- Lifts a riveted contact out of its nest so that an air jet can blow it away.
- Datum: the shoulder of a small air cylinder's rod when lowered. The rod is 6 mm, with an M5 thread standing 6 mm above the shoulder, and lifts 20 mm.
- Above it a dial turns when the rod is down; its underside is at 32 mm.
- Way up: a 6 mm bush in the dial, then a 4.5 mm hole in the nest. The contact lies at 39.5 mm, the nest's top is at 45 mm.
- The contact must come clear above the nest.
- Push: 121 N at most, if a piece jams.
- 30 pieces a year.

Both ends of the stroke fix the length. Lowered, the tip must stay under the dial at 32 mm; raised, it must pass 45 mm. At 29 mm long it clears the dial by 3 mm and lifts the piece 4 mm above the nest.

The stem is 3.5 mm, 0.5 mm clear all round in the 4.5 mm hole. A jam gives 121 / 9.6 = 13 MPa, little for 42CrMo4.

The M5 thread needs more metal than the stem has, so the foot is 9 mm across with a blind thread 7 mm deep. This foot cannot enter the 6 mm bush. It ends at 11 mm, which leaves 1 mm under the dial when the rod is up.

It is turned from bar and tapped. The 0.3 mm chamfer at the tip helps it into the hole, and blackening protects it.

CAD program (OpenSCAD, mm):

```openscad
// Knockout pin.

$fn = 96;
eps = 0.01;

DIAL_T = 6;
DIAL_TOP = 129;
ANVIL_NOSE = 4;
KNOCK_STROKE = 20;
KNOCK_PIN_Z = 91;

KNOCK_PIN_COLLAR = DIAL_TOP - DIAL_T - 1 - KNOCK_STROKE - KNOCK_PIN_Z;
KNOCK_PIN_END = DIAL_TOP - DIAL_T - 3 - KNOCK_PIN_Z;
COLLAR_D = 9;
PIN_D = ANVIL_NOSE - 0.5;
LEAD_IN = 0.3;

THREAD_D = 5;
PITCH = 0.8;
THREAD_DEPTH = 7;
POINT = 140;

// The turned pin; outer corners are chamfered.
module shaft() {
    r = COLLAR_D / 2;
    pin_r = PIN_D / 2;
    rotate_extrude()
        polygon([
            [0, 0],
            [r - LEAD_IN, 0],
            [r, LEAD_IN],
            [r, KNOCK_PIN_COLLAR - LEAD_IN],
            [r - LEAD_IN, KNOCK_PIN_COLLAR],
            [pin_r, KNOCK_PIN_COLLAR],
            [pin_r, KNOCK_PIN_END - LEAD_IN],
            [pin_r - LEAD_IN, KNOCK_PIN_END],
            [0, KNOCK_PIN_END]
        ]);
}

// Threads stand at their major diameter; blind holes end in the drill's point.
module tapped_hole() {
    r = THREAD_D / 2;
    core = (THREAD_D - PITCH) / 2;
    deep = THREAD_DEPTH + 2 * PITCH;
    rotate_extrude()
        polygon([
            [0, -eps],
            [r, -eps],
            [r, THREAD_DEPTH],
            [core, THREAD_DEPTH],
            [core, deep],
            [0, deep + core / tan(POINT / 2)]
        ]);
}

difference() {
    shaft();
    tapped_hole();
}
```
